A servo motor is bolted to the 8 mm aluminium roof of a belt housing, and slides to tension the belt. This piece receives its screws from inside; there is one on each side of the motor.

- Datum: the roof's inner face, midway between two motor screws.
- Screws: M5, 49.5 mm apart, reaching 10 mm past the datum. They pass through slots 5.5 mm wide that allow 3 mm of travel.
- Recess around it: 14.5 mm in the sliding direction, 59 mm across, corners of 4.5 mm radius.
- The belt can come within 8 mm of the datum.
- An M3 tensioning screw comes through the end wall in the sliding direction, its axis 3 mm below the datum. It pulls with 220 N.
- The screws are tightened from the motor's side, with no spanner inside.
- 600 a year. The same piece should serve both sides.

Loose nuts would turn, and would press on little more than the edges of the slots. One bar with both threads can't turn in its recess, and spreads the clamping force along the roof. Steel holds the M5 threads in a thickness where aluminium would be doubtful.

The bar is 10 × 58 × 6 mm. The 10 mm width leaves 4.5 mm of play in the recess, more than the 3 mm the slots allow. The length leaves 0.5 mm at each end, and the 3 mm corners clear the recess's 4.5 mm radii. A 6 mm thickness stays 2 mm above the belt and gives six millimetres of M5 thread.

It is laser cut from plate, then drilled and tapped. The M3 thread runs through the 10 mm width at mid-thickness, with 1.5 mm of steel above and below it. Only the outer bar uses it, but both have it, so there is one piece to stock.

The part in build123d (millimetres):

```python
"""Nut bar. The origin is the bar's centre, 3 mm below the datum on the roof's inner face; x is the sliding direction."""

import math
from build123d import *

BAR_W, BAR_L, BAR_T, BAR_CORNER, TENSION_THREAD = 10, 58, 6, 3, 3  # two tapped bars take the motor's screws: 55 MPa on the roof. A screw in the end wall draws the outer one, and stays as its stop
MOTOR_PCD = 70
MOTOR_BOLT = MOTOR_PCD / 2 / math.sqrt(2)
ON = (Align.CENTER, Align.CENTER, Align.MIN)


def layer(sketch, z0, z1, plane=Plane.XY, mode=Mode.ADD):
    extrude(plane.offset(z0) * sketch, z1 - z0, dir=plane.z_dir, mode=mode)


def holes(points, d, z0, z1, plane=Plane.XY):
    with Locations(plane.offset(z0)), Locations(*points):
        Cylinder(d / 2, z1 - z0, align=ON, mode=Mode.SUBTRACT)


CENTRE = [(0, 0)]


def nut_bar_outline():
    with BuildSketch() as s:
        RectangleRounded(BAR_W, BAR_L, BAR_CORNER)
    return s.sketch


with BuildPart() as p:
    layer(nut_bar_outline(), -BAR_T / 2, BAR_T / 2)
    holes([(0, -MOTOR_BOLT), (0, MOTOR_BOLT)], 5, -BAR_T / 2, BAR_T / 2)
    holes(CENTRE, TENSION_THREAD, -BAR_W / 2, BAR_W / 2, Plane.YZ)

result = p.part
```
